On each side of a delivery robot one member joins the front and rear wheel carriers and rocks about a pivot at its middle.

Datum: pivot axis and the member's outer face, mm.

- Carriers on the outer face at 330 either way: 66 wide feet, M8 bolts 23 either side, at heights -23 and +17
- Pivot housing: four M6 at ±28 and ±21; its 47 bearing stands 3 proud, and a 36 shaft flange passes through
- Steering drive under the member at height -37: M6 at 49, 60, 110 and 121 to one end
- Link pin M8 at ±275, height -22; one of the two places is used on each side of the robot
- Cable clips on the outer face: M4 at ±190, height -32
- Spring pegs, 8 mm, on top at ±80
- Both ends closed by bought plugs for a 30 x 15 x 1.5 tube, which fit a 12 x 27 hollow
- Body wall 26 inboard of the outer face; deck at height +83
- Load: 2 kN upward at one wheel, 156 outboard of the outer face
- 2,000 a year; road salt

The wheel stands well outboard, so this member is twisted as much as bent. Only a closed section resists that cheaply, and its constant shape suits an extrusion: 6061-T6, sawn to 726 mm, then milled and drilled.

The section is 20 x 65 mm with one hollow of 12 x 27 mm. The side walls are 4 mm, and the chords are solid, 21 mm below and 17 mm above. All M8 carrier bolts pass through the chords, so tightening cannot crush the hollow. The lower chord also takes the steering drive's threads.

Wheel load twists it by 2 kN x 166 mm = 332 Nm, about 56 MPa of shear. Beside the pivot housing, bending adds about 44 MPa: some 107 MPa together, against a yield of 240. Local stress at the housing's edge is higher and has to be tested.

Rebates 2 mm deep at both ends locate the carriers. A 38 mm hole passes the shaft flange, and a shallow 47.1 mm recess centres the housing on its bearing.

The model, in FreeCAD:

```python
"""Beam. x runs along it from the pivot, y outboard from the robot's middle, and z up from the ground: the pivot axis lies at z = 222, and the outer face at y = 146."""

import FreeCAD as App
import Part
from FreeCAD import Vector

KINGPIN_X = 330
WHEEL_R = 127
PIVOT_Z = 222
CARRIER_FOOT = (33, -56, -40)
CARRIER_BOLTS = (23, (72, 112))
BEAM_Y, BEAM_Z, REBATE = (126, 146), (185, 250), 2
BEAM_HOLLOW, HOLLOW_Z, PIVOT_HOLE, PIVOT_PILOT = (12, 27, 2.5), 219.5, 38, (47.1, 3.3)  # the hollow takes the plug of a 30 x 15 x 1.5 tube
PLATE_THREAD = 14
SEAT_HOLE = 6
HOUSING_BOLTS = (28, 21)
CLIP_X = 190
CLIP_Z = 190
CLIP_THREAD = 10
CRANK_AT = (85, 182)
PLATE_SCREWS = (-36, -25, 25, 36)
SPRING_X = 80
SEAT_PEG = 8
DIFF_X = -275
DIFF_Z = 266
LINK_L = 66
Y = Vector(0, 1, 0)
Z = Vector(0, 0, 1)
BOTH = (-1, 1)
PITCH = {3: 0.5, 4: 0.7, 5: 0.8, 6: 1, 8: 1.25}  # ISO metric coarse
CLEAR = {3: 3.4, 4: 4.5, 5: 5.5, 6: 6.6, 8: 9}
BEAM_MID, BEAM_HALF = sum(BEAM_Y) / 2, KINGPIN_X + CARRIER_FOOT[0]
LINK_Z = DIFF_Z - LINK_L


def mirrored(points):
    """The points, and their mirror images in the first coordinate."""
    return [(s * a, b) for a, b in points for s in BOTH]


def corners(a, b):
    return mirrored([(a, -b), (a, b)])


def at_y(y, points):
    return [(x, y, z) for x, z in points]


def block(xs, ys, zs):
    sizes = [abs(b - a) for a, b in (xs, ys, zs)]
    return Part.makeBox(*sizes, Vector(min(xs), min(ys), min(zs)))


def holes(places, way, d, depth):
    """Cylinders from each place along way."""
    return [Part.makeCylinder(d / 2, depth, Vector(*p), way) for p in places]


def tapped(places, way, d, depth):
    """Blind threads, drilled three pitches deeper."""
    return holes(places, way, d, depth) + holes(places, way, d - PITCH[d], depth + 3 * PITCH[d])


def carrier_bolts(y):
    return [(s * CARRIER_BOLTS[0], y, z) for s in BOTH for z in CARRIER_BOLTS[1]]


def beam_bolts(y):
    return [(end * KINGPIN_X + x, y, WHEEL_R + z) for end in (1, -1) for x, _, z in carrier_bolts(0)]


def housing_bolts(y):
    return [(x, y, PIVOT_Z + z) for x, z in corners(*HOUSING_BOLTS)]


CLIP_SCREWS = [(end * CLIP_X, BEAM_Y[1], CLIP_Z) for end in (1, -1)]
LINK_HOLES = at_y(BEAM_Y[1], mirrored([(DIFF_X, LINK_Z)]))  # one for either side of the robot


def plate_bolts(z):
    return [(CRANK_AT[0] + x, BEAM_MID, z) for x in PLATE_SCREWS]


def rounded_bar(width, height, radius, z):
    """A bar of the beam's length, centred at height z, with its long edges rounded."""
    bar = block((-BEAM_HALF, BEAM_HALF),
                (BEAM_MID - width / 2, BEAM_MID + width / 2),
                (z - height / 2, z + height / 2))
    return bar.makeFillet(radius, [e for e in bar.Edges if e.Length > BEAM_HALF])


def hollow_bar():
    """A closed section, for the wheels stand outboard of the beam and twist it. The bolts pass through its solid chords."""
    outside = rounded_bar(BEAM_Y[1] - BEAM_Y[0], BEAM_Z[1] - BEAM_Z[0], 1, sum(BEAM_Z) / 2)
    return outside.cut(rounded_bar(*BEAM_HOLLOW, HOLLOW_Z))


def make_beam():
    beam = hollow_bar()
    cuts = []
    for s in BOTH:  # rebates that locate the carriers
        cuts.append(block((s * (KINGPIN_X - CARRIER_FOOT[0]), s * BEAM_HALF), (BEAM_Y[1] - REBATE, BEAM_Y[1]), BEAM_Z))
    cuts += holes([(0, BEAM_Y[1], PIVOT_Z)], -Y, PIVOT_HOLE, 30)
    cuts += holes([(0, BEAM_Y[1], PIVOT_Z)], -Y, *PIVOT_PILOT)
    cuts += holes(beam_bolts(BEAM_Y[0]), Y, CLEAR[8], 30)
    cuts += holes(housing_bolts(BEAM_Y[0]), Y, CLEAR[6], 30)
    cuts += tapped(plate_bolts(BEAM_Z[0]), Z, 6, PLATE_THREAD)
    cuts += tapped(CLIP_SCREWS, -Y, 4, CLIP_THREAD)
    cuts += holes(LINK_HOLES, -Y, 8, 30)  # M8
    cuts += holes([(s * SPRING_X, BEAM_MID, BEAM_Z[1]) for s in BOTH], -Z, SEAT_PEG, SEAT_HOLE)
    for tool in cuts:
        beam = beam.cut(tool)
    return beam.removeSplitter()


result = make_beam()
Part.show(result)
```
